To tension a conveyor belt, an M5 screw pushes this part, which carries the left end of the idler's fixed axle, against 480 N of belt pull; it travels 55 mm in and 25 mm out. From the idler's working axis and the side profile's outer face, it slides in a channel 3 to 10.3 mm in, from 25 mm below the axis to 17 mm above, ending 55 mm behind it; the channel's inner side is only a lip 6 mm high, which ends 98 mm behind the axis, and above the lip it is open; the 20 mm axle has 10 mm flats 3.2 to 10 mm in, and the 80 mm idler starts at 11 mm. The screw lies 8 mm in and 12 mm up, its head 115 mm behind the axis and its stop bar 215 mm behind, and a 4 mm key reaches it over the axle; it must hold its setting. A nip guard bolts on 14 mm in, by M4 screws 52 and 64 mm behind and 5 mm below; 80 parts a year.

The block must slide, hold the axle and take the screw in a narrow channel. It is milled from steel flat bar and zinc plated.

- **Plate:** 6.5 mm thick, it slides in the 7.3 mm channel and passes the idler's end with 1.3 mm to spare.
- **Length:** 177 mm. The screw pushes 12 mm above the axle, which tips the block; over the 80 mm that stay in the channel at full outward travel that is only 480 x 12 / 80 = 72 N.
- **Fork:** 10.2 mm high and open in front, so the belt pulls the axle onto its floor. A 3 mm cross hole takes a pin that shuts it. The upper arm is 3.9 mm thick, so the key passes over it.
- **Boss:** 20 mm long, half of it threaded M5. An M4 side hole in the plain half takes a drag screw that holds the setting. The boss meets the stop bar after 55 mm and the screw's head after 25 mm.
- **Pad:** it carries the guard's M4 threads and ends 6 mm behind the idler.

CAD program (CadQuery, mm):

```python
"""Take-up block. x runs inward from the side profile's outer face, y forward and z up from the idler's working axis; names in _V count up from the profile's underside, 79 below that axis. The belt's pull holds the block down on the end of the channel's floor, and its boss up under the channel's roof."""

import cadquery as cq

BELT_TOP = 810
BELT_T = 2
DRUM_D = 80
DRUM_Z = BELT_TOP - BELT_T - DRUM_D / 2
PROFILE_Z = 689
HEAD_V = 96
LEDGE_V = 54
DRUM_V = DRUM_Z - PROFILE_Z
BEARING_BORE = 20
AXLE_FLATS = 10
BLOCK_U, BLOCK_T, BLOCK_BACK, BLOCK_FRONT, SPINE_V = 3.2, 6.5, 160, 17, 84
FORK_BACK, FORK_V, FORK_R, FORK_PLAY, BLOCK_R = 20, 88, 2, 0.2, 3
FORK_PIN_D = 3
FORK_PIN_Y = 11.7
BOSS_L, BOSS_U, BOSS_THREAD_L = 20, 15.5, 10
NIP_PAD_U, NIP_PAD_V, NIP_PAD_BACK, NIP_PAD_L, NIP_SCREW_YS, NIP_SCREW_V = 14, 64, 70, 24, (-64, -52), 74  # the block's pad for the nip guard
TAKE_UP_D = 5
TAKE_UP_U = 8
TAKE_UP_V = 91
DRAG_SCREW_Y = (BOSS_L - BOSS_THREAD_L) / 2 - BLOCK_BACK
CLEARANCE = {3: 3.4, 4: 4.5, 5: 5.5, 6: 6.6, 8: 9, 10: 11}


def take_up_blank():
    """The block without its fork; the spine lies low, so that the screw's head passes over it."""
    low, spine, fork, high, boss = LEDGE_V + 0.1 - DRUM_V, SPINE_V - DRUM_V, FORK_V - DRUM_V, HEAD_V - 0.2 - DRUM_V, BOSS_L - BLOCK_BACK
    return (
        cq.Workplane("YZ", origin=(BLOCK_U, 0, 0))
        .polyline([(-BLOCK_BACK, low), (BLOCK_FRONT, low), (BLOCK_FRONT, fork), (-FORK_BACK, fork), (-FORK_BACK, spine),
                   (boss, spine), (boss, high), (-BLOCK_BACK, high)])
        .close()
        .extrude(BLOCK_T)
        .edges("|X")
        .edges(cq.selectors.BoxSelector((0, boss - 1, spine - 1), (BOSS_U, 1 - FORK_BACK, spine + 1)))
        .fillet(BLOCK_R)
    )


fork, floor = (AXLE_FLATS + FORK_PLAY) / 2, -BEARING_BORE / 2

boss = cq.Workplane("XY", origin=(BLOCK_U, -BLOCK_BACK, SPINE_V - DRUM_V)).box(
    BOSS_U - BLOCK_U, BOSS_L, HEAD_V - 0.2 - SPINE_V, centered=False
)
nip_pad = cq.Workplane("XY", origin=(BLOCK_U, -NIP_PAD_BACK, NIP_PAD_V - DRUM_V)).box(
    NIP_PAD_U - BLOCK_U, NIP_PAD_L, SPINE_V - NIP_PAD_V, centered=False
)
fork_slot = (
    cq.Workplane("XY", origin=(0, floor, -fork))
    .box(BOSS_U, BLOCK_FRONT - floor, 2 * fork, centered=False)
    .edges("|X and <Y")
    .fillet(FORK_R)
)

result = (
    take_up_blank()
    .union(boss)
    .union(nip_pad)
    .copyWorkplane(cq.Workplane("YZ", origin=(NIP_PAD_U, 0, 0)))
    .pushPoints([(y, NIP_SCREW_V - DRUM_V) for y in NIP_SCREW_YS])
    .hole(4)
    .cut(fork_slot)
    .copyWorkplane(cq.Workplane("XZ", origin=(0, -BLOCK_BACK, 0)))
    .pushPoints([(TAKE_UP_U, TAKE_UP_V - DRUM_V)])
    .hole(TAKE_UP_D, BOSS_L)
    .copyWorkplane(cq.Workplane("XZ", origin=(0, -BLOCK_BACK, 0)))
    .pushPoints([(TAKE_UP_U, TAKE_UP_V - DRUM_V)])
    .hole(CLEARANCE[TAKE_UP_D], BOSS_L - BOSS_THREAD_L)
    .copyWorkplane(cq.Workplane("YZ", origin=(BOSS_U, 0, 0)))
    .pushPoints([(DRAG_SCREW_Y, TAKE_UP_V - DRUM_V)])
    .hole(4, BOSS_U - TAKE_UP_U)
    .copyWorkplane(cq.Workplane("XY", origin=(0, 0, FORK_V - DRUM_V)))
    .pushPoints([(BLOCK_U + BLOCK_T / 2, FORK_PIN_Y)])
    .hole(FORK_PIN_D)
)
```
